What closes the top of the column on a benchtop laboratory machine, keeps its open-fronted cover in shape and can be wiped with 70 % ethanol? The column measures 138 mm across and 168 mm deep outside, with rear corners of 25 mm radius; its sides and back are one 1.5 mm steel sheet with two 3.4 mm holes in the back, at 30 mm to each side of the middle and 5 mm below the top edge, and a separate 1.5 mm sheet closes the front. The part rests on the top edge and has no working load, but two people lift the machine, so weight counts; a belt drive inside reaches to 13 mm below the edge, and 150 columns are built a year.

The cap is a 10 mm plate with the column's outline, and a spigot below it that reaches 10 mm into the column. The spigot has 0.3 mm of play at the sides and front and lies against the back sheet, so it stops the sides of the open cover from being pressed in. It can't stop them from spreading: a rear bend that is half a degree too open puts that side's front edge 1.2 mm out, so the cover must be bent true to its width before it is fitted. The spigot ends 3 mm above the belt drive.

Two screws through the back are enough, since the spigot keeps the cap from shifting toward the other three sides. No screw shows from the front or above.

I mill it from aluminium and anodise it. The spigot is hollowed by 122 x 144 x 10 mm, which saves about 470 g. The ring that remains is 6.2 mm wide at the front and sides, but 14.5 mm at the back, where the blind M3 threads go in 10 mm.

The spigot and hollow are cut first. The cap is then held by the spigot while the 9 mm bevel is milled round the top, which leaves an upright edge of 1 mm.

The part in CadQuery (millimetres):

```python
"""Column cap."""

import cadquery as cq


def row(count, pitch, middle=0):
    return [middle + (k - (count - 1) / 2) * pitch for k in range(count)]


TAPPED = {2.5: 8, 3: 10, 4: 12, 5: 17}  # depth of blind holes
SHEET = 1.5
SEAM = 0.3
BEVEL = 9
COLUMN_W = 138
COLUMN_FRONT = 62
COLUMN_BACK = 230
COLUMN_R = 25
CAP_T = 10
SPIGOT = 10
INSIDE_BACK = COLUMN_BACK - SHEET
COVER_XS = row(2, 60)


def slab(width, ys, height):
    """A rectangle between two y, extruded from the XY plane."""
    return (
        cq.Workplane("XY")
        .center(0, sum(ys) / 2)
        .rect(width, ys[1] - ys[0])
        .extrude(height)
    )


def column(height, side=0, front=0, back=0):
    """The column's section, set in from its outside."""
    return (
        slab(COLUMN_W - 2 * side, (COLUMN_FRONT + front, COLUMN_BACK - back), height)
        .edges("|Z and >Y")
        .fillet(COLUMN_R - back)
    )


cap = column(CAP_T).faces(">Z").edges().chamfer(BEVEL)
spigot = column(-SPIGOT, SHEET + SEAM, SHEET + SEAM, SHEET)
pocket = (
    slab(COLUMN_W - 16, (COLUMN_FRONT + 8, COLUMN_BACK - 16), -SPIGOT)
    .edges("|Z")
    .fillet(12)
)
holes = (
    cq.Workplane("XZ", origin=(0, INSIDE_BACK, -SPIGOT / 2))
    .pushPoints([(x, 0) for x in COVER_XS])
    .circle(3 / 2)
    .extrude(TAPPED[3])
)

result = cap.union(spigot).cut(pocket).cut(holes)
```
